- Eight push keys for the keypad on a robot's wrist; 1,000 sets a year.
- Heights are from the wrist's outer face; positions are from the keypad's centre.
- Below: a circuit board 51 mm across, top at -3.5 mm. Eight switches, 5 mm tall, stand on a 38 mm circle, the first 22.5° from the x axis.
- Above: a rigid frame, underside at +3 mm and top at +5 mm, with an 8.4 mm hole over each switch. Two of its posts, up to 4.6 mm thick, pass down to the board at x = ±11.8 mm.
- A 16 mm lamp stands in the centre, from the board up through the frame.
- Nothing else lies within 53 mm diameter.
- Keys must be easy to find by touch and must not press a switch at rest. Frame and board are screwed together and have to hold the keys in place.

Each key must move by itself and spring back, so keys and carrier are one silicone moulding. The soft web between them is the spring.

The switches end at +1.5 mm. The web's underside lies at +1.8 mm, which leaves 0.3 mm at rest, and its top at +3 mm bears against the frame. That makes it 1.2 mm thick. How it feels under a finger has to be tried.

A rim of about the same thickness runs down to the board. It is 6.5 mm tall, exactly the space between frame and board, so screwing those two together traps the mat without glue.

The keys are 8 mm across at the web and taper to 7.6 mm, so they come out of the mould and don't rub in the 8.4 mm holes. They end at +6 mm, 1 mm proud of the frame, with rounded edges. A 16.4 mm hole clears the lamp, and two 4.8 mm holes clear the posts.

CAD program (OpenSCAD, mm):

```openscad
// Key mat. The keys stand on a web just over the switches; the rim is held between bezel and board.

$fn = 96;

KEYPAD_H = 5;
KEYPAD_T = 2;
KEYS = 8;
KEY_R = 19;
KEY_D = 8;
LAMP_D = 16;
KEYPAD_SCREW_R = 11.8;
WRIST_BOARD_R = 25.5;
WRIST_BOARD_Z = -3.5;
SWITCH_H = 5;
KEY_GAP = 0.3;

KEY_TAPER = 0.2;
KEY_FILLET = 0.6;
eps = 0.01;

web = WRIST_BOARD_Z + SWITCH_H + KEY_GAP;
top = KEYPAD_H - KEYPAD_T;
r = WRIST_BOARD_R;

module circle_of(r, count, first = 0) {
    for (k = [0 : count - 1])
        rotate(first + 360 * k / count) translate([r, 0, 0]) children();
}

// A tapered key with a rounded top edge, its foot sunk into the web.
module key() {
    h = KEYPAD_T + 1;
    lean = atan(KEY_TAPER / h);
    arc_z = h - KEY_FILLET;
    arc_x = KEY_D / 2 - arc_z * tan(lean) - KEY_FILLET / cos(lean);
    steps = 16;

    rotate_extrude()
        polygon(concat(
            [[0, -0.5], [KEY_D / 2, -0.5], [KEY_D / 2, 0]],
            [for (i = [0 : steps])
                let (a = lean + (90 - lean) * i / steps)
                [arc_x + KEY_FILLET * cos(a), arc_z + KEY_FILLET * sin(a)]],
            [[0, h]]
        ));
}

difference() {
    union() {
        rotate_extrude($fn = 192)
            polygon([
                [LAMP_D / 2 + 0.2, top],
                [r, top],
                [r, WRIST_BOARD_Z],
                [r - 1.2, WRIST_BOARD_Z],
                [r - 1.3, web],
                [LAMP_D / 2 + 0.2, web]
            ]);
        translate([0, 0, top])
            circle_of(KEY_R, KEYS, 180 / KEYS) key();
    }
    translate([0, 0, web - eps])
        circle_of(KEYPAD_SCREW_R, 2) cylinder(d = 4.8, h = top - web + 2 * eps);
}
```
